Four pistons of 79 mm stroke turn a propeller through this shaft, at 4,100 rpm and 125 N·m. From its middle, forward positive, the rods run on 30 mm roller bearings at +94 and -94 mm (throws to the right) and +56 and -56 mm (to the left). Opposed pistons fire together with up to 20 kN each. A 40 mm roller bearing, 42 mm wide, supports the middle; 35 mm ball bearings seat against shoulders at ±123 mm, and a third starts at +206 mm. Two inlet discs need 54 mm lands from 27 to 28.3 mm each side, with a driving flat 24 mm off the axis: below it in front and above it behind, with the throws level. The propeller hub has a 1:10 taper starting at 35 mm diameter at +236 mm, an 8 mm key and an M24 × 1.5 nut ending near +382 mm. The magneto takes an 8 mm tang at -166 mm, flat in the plane of the throws. Make 2,000 a year.

I forge the shaft in one piece from 42CrMo4. All four throws lie in one plane, so it can be forged flat without twisting, and a built-up shaft would add pressed joints that could slip. The price is that the bearings on the pins and the centre journal must be split.

Opposed gas forces nearly cancel. What remains is a couple of 20 kN × 38 mm = 0.76 kN·m, which the bearings 131.5 mm apart hold with 5.8 kN. At the inner pin that bends the shaft with 0.32 kN·m, or about 122 MPa on 30 mm diameter. The fillets there are 5 mm, because that is where a crack would start. The bearing shoulders at ±123 mm have a 0.8 mm radius, which the ball bearings' 1 mm chamfers clear. The propeller's torque passes the front one: 125 N·m is a mean 15 MPa on 35 mm diameter. The radius less than doubles that at the corner, where a sharp one would start a crack.

Between pins the webs are 13.2 mm thick at the collars and 12.4 mm midway, thinning to 9.7 mm at the edges: their cheeks keep 3.5 degrees of forging draft, so only working faces are cut. Journals are induction hardened and ground for the rollers. Two 6 mm cross holes in the nose, at right angles, take the pin that locks the propeller nut.

The model, in CadQuery:

```python
"""Crankshaft."""

import math
import cadquery as cq

RIGHT, LEFT = -1, 1
CYLINDER_PITCH = 150
STROKE = 79
STAGGER = 38
THROW = STROKE / 2
OUTER_PIN, INNER_PIN = (CYLINDER_PITCH + STAGGER) / 2, (CYLINDER_PITCH - STAGGER) / 2
CYLINDERS = [(OUTER_PIN, RIGHT), (INNER_PIN, LEFT), (-INNER_PIN, LEFT), (-OUTER_PIN, RIGHT)]
CASE_HALF = 160
SPIGOT = 37
MAIN_D = 35
SEAT_FILLET = 0.8  # the ball bearings' 1 mm chamfers clear it
PIN_D, PIN_GAP, PIN_FILLET, WEB_R, WEB_THICK, CENTRE_D, CENTRE_GAP = 30, 24, 5, 22, 14, 40, 52
CRANK_TAIL = -166
CRANK_NOSE = 372
NOSE_THREAD = 24
TAPER = 1 / 10
TAPER_X = (236, 303)
KEY_X = 283
KEY_LONG = 32
KEY_WIDE = 8
KEY_FLOOR = 11
TANG = 8
TANG_DEEP = 6
LOCK_X = 364
LOCK_D = 6
CRANK_LOCKS = (0, 90)
CARRIER_HALF = 27
VALVE_THICK = 0.8
VALVE_FLOAT = 0.5
VALVE_LAND = 54
VALVE_FLAT = 24
VALVE_COLLAR = 60


def block(x0, x1, y0, y1, z0, z1):
    return cq.Workplane("XY", origin=(min(x0, x1), min(y0, y1), min(z0, z1))).box(
        abs(x1 - x0), abs(y1 - y0), abs(z1 - z0), centered=False
    )


def turned(profile, end):
    """Revolves the corners (x, radius) about the crank's axis, x running outward to the given end."""
    plane = cq.Plane(origin=(0, 0, 0), xDir=(end, 0, 0), normal=(0, 0, end))
    return cq.Workplane(plane).polyline(profile).close().revolve(360, (0, 0, 0), (1, 0, 0))


CRANK_WEBS = [
    (INNER_PIN - PIN_GAP / 2 - WEB_THICK, INNER_PIN - PIN_GAP / 2, 0, THROW),
    (INNER_PIN + PIN_GAP / 2, OUTER_PIN - PIN_GAP / 2, -THROW, THROW),
    (OUTER_PIN + PIN_GAP / 2, OUTER_PIN + PIN_GAP / 2 + WEB_THICK, -THROW, 0),
]
SHOULDER, VALVE_SHOULDER = CASE_HALF - SPIGOT, CARRIER_HALF + VALVE_THICK + VALVE_FLOAT
COLLAR_BACK = [(VALVE_SHOULDER + 4.5, VALVE_COLLAR / 2), (VALVE_SHOULDER + 12, WEB_R - 2), (VALVE_SHOULDER + 12, 0)]


def taper_r(x):
    return (MAIN_D - (x - TAPER_X[0]) * TAPER) / 2


CRANK_FRONT = [
    *[(x, taper_r(x)) for x in TAPER_X],
    (TAPER_X[1] + 4, NOSE_THREAD / 2),
    (CRANK_NOSE - 1.5, NOSE_THREAD / 2),
    (CRANK_NOSE, NOSE_THREAD / 2 - 1.5),
]
CRANK_REAR = [(-CRANK_TAIL - 2, MAIN_D / 2), (-CRANK_TAIL, MAIN_D / 2 - 1)]
CRANK_DRAFT = 3.5


def crank_web(end, k):
    """The cheeks keep the forging's draft."""
    x0, x1, y0, y1 = CRANK_WEBS[k]
    high = WEB_R + 1
    lean = high * math.tan(math.radians(CRANK_DRAFT))
    faces = [
        (x0 + 0.8 + lean, high),
        (x0 + 0.8, 0),
        (x0 + 0.8 + lean, -high),
        (x1 - 0.8 - lean, -high),
        (x1 - 0.8, 0),
        (x1 - 0.8 - lean, high),
    ]
    cheek = (
        cq.Workplane("YZ", origin=(0, (y0 + y1) / 2, 0))
        .slot2D(y1 - y0 + 2 * WEB_R, 2 * WEB_R)
        .extrude(end * 200)
    )
    draft = cq.Workplane("XZ").polyline([(end * x, z) for x, z in faces]).close().extrude(100, both=True)
    return cheek.intersect(draft)


def journal(d, x, gap, y):
    r, collar = d / 2, d / 2 + PIN_FILLET + 0.5
    return (
        cq.Workplane("XY", origin=(x, y, 0))
        .moveTo(-gap / 2 - 3, 0)
        .lineTo(gap / 2 + 3, 0)
        .lineTo(gap / 2 + 3, collar)
        .lineTo(gap / 2, collar)
        .lineTo(gap / 2, r + PIN_FILLET)
        .tangentArcPoint((gap / 2 - PIN_FILLET, r), relative=False)
        .lineTo(-gap / 2 + PIN_FILLET, r)
        .tangentArcPoint((-gap / 2, r + PIN_FILLET), relative=False)
        .lineTo(-gap / 2, collar)
        .lineTo(-gap / 2 - 3, collar)
        .close()
        .revolve(360, (0, 0, 0), (1, 0, 0))
    )


def main_shaft(end, profile):
    """The bearing seat, with its filleted shoulder, and the shaft outside it."""
    plane = cq.Plane(origin=(0, 0, 0), xDir=(end, 0, 0), normal=(0, 0, end))
    shaft = (
        cq.Workplane(plane)
        .moveTo(SHOULDER - 5, 0)
        .lineTo(SHOULDER - 5, 21)
        .lineTo(SHOULDER, 21)
        .lineTo(SHOULDER, MAIN_D / 2 + SEAT_FILLET)
        .tangentArcPoint((SHOULDER + SEAT_FILLET, MAIN_D / 2), relative=False)
    )
    for x, r in profile:
        shaft = shaft.lineTo(x, r)
    return shaft.lineTo(profile[-1][0], 0).close().revolve(360, (0, 0, 0), (1, 0, 0))


crank = journal(CENTRE_D, 0, CENTRE_GAP, 0)
for end, profile in ((1, CRANK_FRONT), (-1, CRANK_REAR)):
    for k in range(len(CRANK_WEBS)):
        crank = crank.union(crank_web(end, k))
    valve_seat = [
        (CENTRE_GAP / 2, 0),
        (CENTRE_GAP / 2, VALVE_LAND / 2),
        (VALVE_SHOULDER, VALVE_LAND / 2),
        (VALVE_SHOULDER, VALVE_COLLAR / 2),
        *COLLAR_BACK,
    ]
    crank = crank.union(turned(valve_seat, end))
    crank = crank.cut(block(0, end * 40, -30, 30, -end * VALVE_FLAT, -end * 40))  # flat that drives the valve disc
    crank = crank.union(main_shaft(end, profile))
    tip = profile[-1][0]
    crank = crank.cut(turned([(tip, 0), (tip, 3), (tip - 3 * math.sqrt(3), 0)], end))  # centre hole

for x, pin in CYLINDERS:
    crank = crank.union(journal(PIN_D, x, PIN_GAP, pin * THROW))

keyway = cq.Workplane("XY", origin=(KEY_X, 0, KEY_FLOOR)).slot2D(KEY_LONG, KEY_WIDE).extrude(10)
crank = crank.cut(keyway)

# tang that drives the magneto
crank = crank.cut(block(CRANK_TAIL, CRANK_TAIL + TANG_DEEP, -20, 20, TANG / 2, 20))
crank = crank.cut(block(CRANK_TAIL, CRANK_TAIL + TANG_DEEP, -20, 20, -TANG / 2, -20))

for angle in CRANK_LOCKS:
    lock = cq.Workplane("XY", origin=(LOCK_X, 0, 0)).circle(LOCK_D / 2).extrude(NOSE_THREAD / 2 + 3, both=True)
    crank = crank.cut(lock.rotate((0, 0, 0), (1, 0, 0), angle))

result = crank
```
